This button opens and re-cocks a spring clamp when pressed with a 1.0 × 5.5 mm blade, and stays flush until the clamp closes and lifts it. The datum is the centre of its top face when flush; x points to the wire entry.

It slides in a channel 14.5 × 8.5 mm, with a key at each end: 2.4 wide and 1.1 deep at +x, tapering from 5 to 2.4 and 1.7 deep at -x. The floor is 11.8 or 12 below the datum. On each side it has two slots 1.35 wide, centred 3.45 from the centre plane: one from x = -4.9 to 1.8, one from x = 2.98 to 5.33. Between 2.95 and 1.5 from the centre plane, the latter widens to x = 1.8 to 6.9. Two spring horns, 3 to 4 mm either side of the centre plane, lie 19.7 down near x = -4.5. Between them are a copper roof 5.6 wide, but only 3.4 from x = 1.95 outward, and, 18 down, the wire's path, 5.4 wide; side walls are 8.2 apart. Pressing takes about 60 N. An empty clamp throws the button up with some 310 N, to be stopped after 7 mm by a ledge 13.7 down. It must be V-0; make 600,000 a year.

Slim limbs must carry 60 N down and a 310 N kick up, so the button is moulded in V-0 polyamide with 30% glass.

The head, 14.2 × 8.2 mm, has 0.15 mm play in the channel and a notch for each key. Its tapered slot, 1.4 × 6.8 mm at the mouth, takes the blade. Two legs, 6.4 × 1.05 mm, straddle roof and wire and end 19.7 mm down on the horns.

Two fingers start only 3 mm below the top, inside the cored head; 17.8 mm of free length lets them flex during assembly. Each has a barb on both sides, so the kick pulls it straight. Four barbs bearing about 0.8 × 1 mm each see 97 MPa, which needs a cycle test. With draft, the lead-in would leave each finger only 1.3 mm² above the barbs, so the kick would pull them with 120 MPa, while this polyamide, once moist, breaks at about 110 MPa or less. The fingers therefore keep their full 1.8 × 1.25 mm down to the barbs, without draft, as the slides allow. The barbs are only 1 mm thick, so the joint would still see 95 MPa; from 17 to 18 mm down the fingers therefore also widen by 0.3 mm toward the legs, for which their slots have room once the beads are through. The slope keeps the wider part from catching under the slot. Less the lead-in, that leaves 1.93 mm² each at the joint and 80 MPa, for the same cycle test. A bead on each finger holds the button flush.

Legs and fingers are chamfered where the wire enters. The mould parts at the top face, with slides for flanks and lead-ins; the gate sits in a 0.5 mm deep pocket, so its stub stays below the sliding flank.

The model, in CadQuery:

```python
"""Pusher, drawn from the datum at the centre of its top face.

Heights of the copper bar and the spring count from the terminal's foot,
HEIGHT below the datum, and their x from the bar's middle.
"""

import cadquery as cq
from math import asin, atan2, cos, radians, sin, tan

HEIGHT = 48.8
DRAFT = 0.5
PLAY = 0.1
SLIDE_PLAY = 0.15
BAR_T = 1.3
BAR_TOP = 35
ROOF_Z = BAR_TOP - BAR_T
SPRING_T = 0.6
LOOP = cq.Vector(28.75, 19.4)
BEND_R = 4.5 * SPRING_T  # hard strip takes no sharper peak and no smaller loop
HEEL_ANGLE = 23
LEG_ANGLE = 2
EAR_ANGLE = 46
SHIN_L = 6.1
RISE_L = 1.7
TONGUE_ANGLE = 36
OPENING, HORN_X, HORN_R = 5.2, 11.1, 0.2  # cocked, the clamp passes gauge A6
SPRING_TILT = 15  # slope of the midline between the spring's legs
HEAD_L = 14.2
HEAD_W = 8.2
HEAD_H, FINGER_ROOT = 11.2, 3
BLADE_SLOT, BLADE_DEPTH, BLADE_TAPER = (1.4, 6.8), 1.5, 6  # for a 1.0 x 5.5 blade, ISO 2380
LEG_Y, LEG_T, LEG_X, LEG_L = 3.45, 1.05, -1.55, 6.4
FINGER_X, FINGER_Y, FINGER, BARB = 4.35, 3.4, (1.8, 1.25), (3.9, 1, 2.2)
LEAD_IN, LEAD_IN_H, DETENT = (0.85, 0.7), 5.6, 0.4
BARB_X = FINGER_X - DETENT / 2  # the middle of the finger's slot, so that both barbs bear alike
FLARE, FLARE_Z = 0.3, (-17, -18)  # widens the fingers toward the legs, too low to meet the slot while the bead is in it
GATE_SEAT, GATE_POCKET = (-3.1, HEAD_W / 2, -1.8), (2, 0.5, 2)  # sinks the gate's vestige in the sliding flank


def inward(start, angle, length=None, z=None):
    """The point reached from start, rising at angle toward the bar's middle, after a length or at a z."""
    way = cq.Vector(-cos(radians(angle)), sin(radians(angle)))
    return start + way * (length or (z - start.y) / way.y)


def on_circle(centre, radius, angle):
    return centre + cq.Vector(radius * cos(radians(angle)), radius * sin(radians(angle)))


def flipped(points):
    return [(-x, z) for x, z in reversed(points)]


LOOP_START, LOOP_ARC = -90 - HEEL_ANGLE, 180 + HEEL_ANGLE - LEG_ANGLE
VALLEY = inward(on_circle(LOOP, BEND_R, LOOP_START + LOOP_ARC), LEG_ANGLE, SHIN_L)
EAR_ROOT = inward(VALLEY, EAR_ANGLE, RISE_L)
KNEE = inward(EAR_ROOT, EAR_ANGLE, BEND_R * tan(radians(EAR_ANGLE - TONGUE_ANGLE) / 2))
BITE = inward(inward(KNEE, TONGUE_ANGLE + 90, SPRING_T / 2), TONGUE_ANGLE, z=ROOF_Z - OPENING)
EDGE = inward(BITE, TONGUE_ANGLE - 90, SPRING_T / 2)
WRIST = inward(EDGE, TONGUE_ANGLE, PLAY + BEND_R * tan(radians(TONGUE_ANGLE) / 2))
LATCH_Z = WRIST.y + SPRING_T / 2
POLE = on_circle(LOOP, BEND_R, -SPRING_TILT)  # the back of the loop, between both legs
ARM, LIFT = BITE - POLE, cq.Vector(HORN_X + HORN_R, LATCH_Z - HORN_R) - POLE
SWING = asin((ROOF_Z - POLE.y) / ARM.Length) - atan2(ARM.y, -ARM.x)
STROKE = LIFT.y * cos(SWING) - LIFT.x * sin(SWING) - LIFT.y + 0.4  # the horns unbend too
PUSHER_H, BARB_Z = HEIGHT - LATCH_Z, BAR_TOP - STROKE - HEIGHT


def pusher_head(inset=0):
    """The head from above, notched for a key at each end."""
    x, y = HEAD_L / 2 - inset, HEAD_W / 2 - inset
    rise = inset * tan(radians(45) - atan2(1.3, 1.7) / 2)  # along the slanted flank of the notch
    half = [
        (x - 1.1, 1.35 + inset),
        (x, 1.35 + inset),
        (x, y),
        (-x, y),
        (-x, 2.6 + rise),
        (1.7 - x, 1.3 + rise),
    ]
    return half + [(a, -b) for a, b in reversed(half)]


head = (
    cq.Workplane("XY")
    .polyline(pusher_head())
    .close()
    .workplane(offset=-HEAD_H)
    .polyline(pusher_head(HEAD_H * tan(radians(DRAFT))))
    .close()
    .loft(ruled=True)
)

under = cq.Workplane("XY", origin=(0, 0, -HEAD_H))
front, inner = LEG_X + LEG_L / 2, LEG_Y - LEG_T / 2
barb = [(0.4, -BARB[2]), (BARB[0] / 2, -0.5), (BARB[0] / 2, 0)]
bead = (FINGER[0] + SLIDE_PLAY) / 2 + DETENT

hollow_x, hollow_y = front + HEAD_L / 2, 1 + HEAD_W / 2
side_hollows = (
    under.pushPoints([(hollow_x, hollow_y), (hollow_x, -hollow_y)])
    .rect(HEAD_L, HEAD_W)
    .extrude(HEAD_H - FINGER_ROOT, taper=DRAFT)
)
middle_hollow = (
    cq.Workplane("XY", origin=(-1.9, 0, -HEAD_H))
    .placeSketch(cq.Sketch().rect(4.6, 5).vertices().fillet(0.8))
    .extrude(HEAD_H - FINGER_ROOT, taper=DRAFT)
)

# they straddle bar and wire and stand on the horns
leg = (
    cq.Workplane("XY", origin=(0, 0, -HEAD_H))
    .polyline(
        [
            (front - LEG_L, inner),
            (front - LEAD_IN[0], inner),
            (front, inner + LEAD_IN[1]),
            (front, inner + LEG_T),
            (front - LEG_L, inner + LEG_T),
        ]
    )
    .close()
    .extrude(HEAD_H - PUSHER_H, taper=DRAFT)
)

# the fingers lead the wire in, as the legs do
lead_in = (
    cq.Workplane("XY", origin=(FINGER_X + FINGER[0] / 2, FINGER_Y - FINGER[1] / 2, BARB_Z))
    .polyline([(0, 0), (0, LEAD_IN[1]), (-LEAD_IN[0], 0)])
    .close()
    .extrude(LEAD_IN_H)
)
# no draft: the kick needs the full section down to the barbs
flank = FINGER[0] / 2
finger = (
    cq.Workplane("XZ", origin=(FINGER_X, FINGER_Y, 0))
    .polyline(
        [
            (flank, -FINGER_ROOT),
            (-flank, -FINGER_ROOT),
            (-flank, FLARE_Z[0]),
            (-flank - FLARE, FLARE_Z[1]),
            (-flank - FLARE, BARB_Z),
            (flank, BARB_Z),
        ]
    )
    .close()
    .extrude(FINGER[1] / 2, both=True)
    .cut(lead_in)
)

# twin barbs: the fingers take the spring's kick in plain tension
barbs = (
    cq.Workplane("XZ", origin=(BARB_X, LEG_Y, BARB_Z))
    .polyline(barb + flipped(barb))
    .close()
    .extrude(BARB[1] / 2, both=True)
)

# beads under the channel's floor keep the head flush
beads = (
    cq.Workplane("XZ", origin=(FINGER_X + bead, LEG_Y, BAR_TOP - DETENT - HEIGHT))
    .polyline([(0, 0), (-0.8, 0.8), (-0.8, -0.8)])
    .close()
    .extrude(BARB[1] / 2, both=True)
)
finger = finger.union(barbs).union(beads)

blade_slot = cq.Workplane("XY").rect(*BLADE_SLOT).extrude(-BLADE_DEPTH, taper=BLADE_TAPER)
gate_pocket = (
    cq.Workplane("XY")
    .box(*GATE_POCKET)
    .translate((GATE_SEAT[0], GATE_SEAT[1] - GATE_POCKET[1] / 2, GATE_SEAT[2]))
)

pusher = (
    head.cut(side_hollows)
    .cut(middle_hollow)
    .union(leg)
    .union(leg.mirror("XZ"))
    .union(finger)
    .union(finger.mirror("XZ"))
    .cut(blade_slot)
    .cut(gate_pocket)
)

result = pusher
```
